- Purpose: hang an RF matching box on a chamber's feed tube and take the return current from it.
- Datum: the outer face of the box's 5 mm output plate. It has a 60 mm hole and seven M5 threads on a 112 mm circle, 45 degrees apart, with none at the top.
- Tube: 80 mm d9. It enters 55 mm and its end stops 10 mm from the plate. The fitters slide the box on by hand.
- Contacts: three canted-coil spring rings, 2.5 mm thick and 85 mm outside when free, press on the tube.
- An insulating bush has a flange 71.8 mm across and 5 mm thick on the plate. The sleeve must trap it.
- A live rod on the axis, 17 mm across, carries 4 kV peak. Keep 10 mm from it.
- Load: 196 N of weight; a bracket below stops tilting. Current: 40 A rms.
- Room: 50 mm above the axis, 90 mm out from the plate.
- 300 a year, used at 5 to 40 C.

One turned piece locates the tube, holds the springs and traps the bush. Brass conducts well and works bare; on aluminium, oxide could insulate the springs.

The bore is 55 mm deep. Its mouth opens to 83 mm, so the tube finds its way in while the fitters hold the box. Only the last 8 mm is bored to 80 mm, which leaves 0.10 to 0.17 mm of play. The rest is relieved to 80.6 mm, so the tube is less likely to jam along its length. Even if the short seat carried all the weight, it would see 196/(80 × 8) = 0.3 MPa.

Three grooves, 84 mm across and 2.6 mm wide, squeeze the 85 mm rings enough to hold them. Each ring then reaches in to 79 mm and is pressed by about 0.4 mm. It carries some 13 A.

A recess of 72 × 5 mm takes the bush's flange, under a 5 mm web with a 60 mm hole. That hole's edge is 21.5 mm from the live rod.

The 124 mm flange has a flat 49 mm above the axis, to stay within the 50 mm allowed.

CAD program (FreeCAD, mm):

```python
"""Output sleeve."""

import math

import FreeCAD as App
import Part
from FreeCAD import Vector

CLEAR = {2: 2.4, 2.5: 2.9, 3: 3.4, 4: 4.5, 5: 5.5, 6: 6.6}
SLEEVE_D, SLEEVE_L, SLEEVE_BORE, SLEEVE_FLOOR = 96, 65, 80, 10
SLEEVE_FLANGE, SLEEVE_FLANGE_T, SLEEVE_FLAT, SLEEVE_PCD = 124, 6, 49, 112
SLEEVE_MOUTH, SLEEVE_RELIEF, SLEEVE_CONE, SLEEVE_SEAT = 83, 80.6, 6, 8
SLEEVE_INSIDE = [(SLEEVE_MOUTH, SLEEVE_L), (SLEEVE_RELIEF, SLEEVE_L - SLEEVE_CONE), (SLEEVE_RELIEF, SLEEVE_FLOOR + SLEEVE_SEAT + SLEEVE_CONE),
                 (SLEEVE_BORE, SLEEVE_FLOOR + SLEEVE_SEAT), (SLEEVE_BORE, SLEEVE_FLOOR)]  # entry cone, relieved lands, short seat
GROOVES = (35, 45, 55)
GROOVE_W = 2.6
GROOVE_D = 84
PORT_D = 60
BUSH_D = 72
BUSH_T = 5

Z = Vector(0, 0, 1)
SLEEVE_WASHERS = [App.Rotation(Z, 45 * k).multVec(Vector(0, SLEEVE_PCD / 2, 0)) for k in range(1, 8)]


def disc(d, z0, z1):
    return Part.makeCylinder(d / 2, z1 - z0, Vector(0, 0, z0))


# round flange with a flat on the +y side
half = math.sqrt((SLEEVE_FLANGE / 2) ** 2 - SLEEVE_FLAT ** 2)
left, right = Vector(-half, SLEEVE_FLAT, 0), Vector(half, SLEEVE_FLAT, 0)
outline = Part.Wire([
    Part.Arc(left, Vector(0, -SLEEVE_FLANGE / 2, 0), right).toShape(),
    Part.LineSegment(right, left).toShape(),
])
flange = Part.Face(outline).extrude(Vector(0, 0, SLEEVE_FLANGE_T))

body = disc(SLEEVE_D, 0, SLEEVE_L)
rim = [e for e in body.Edges if abs(e.CenterOfMass.z - SLEEVE_L) < 0.01]
body = body.makeChamfer(1, rim)

sleeve = flange.fuse(body).removeSplitter()
sleeve = sleeve.cut(disc(PORT_D, 0, SLEEVE_L))
sleeve = sleeve.cut(disc(BUSH_D, 0, BUSH_T))

points = [Vector(0, 0, SLEEVE_FLOOR), Vector(0, 0, SLEEVE_L)] + [Vector(d / 2, 0, z) for d, z in SLEEVE_INSIDE]
inside = Part.Face(Part.makePolygon(points + points[:1]))
sleeve = sleeve.cut(inside.revolve(Vector(0, 0, 0), Z, 360))

for z in GROOVES:  # seats of the contact springs
    sleeve = sleeve.cut(disc(GROOVE_D, z, z + GROOVE_W))

for p in SLEEVE_WASHERS:
    sleeve = sleeve.cut(Part.makeCylinder(CLEAR[5] / 2, SLEEVE_FLANGE_T, p))

result = sleeve
Part.show(result)
```
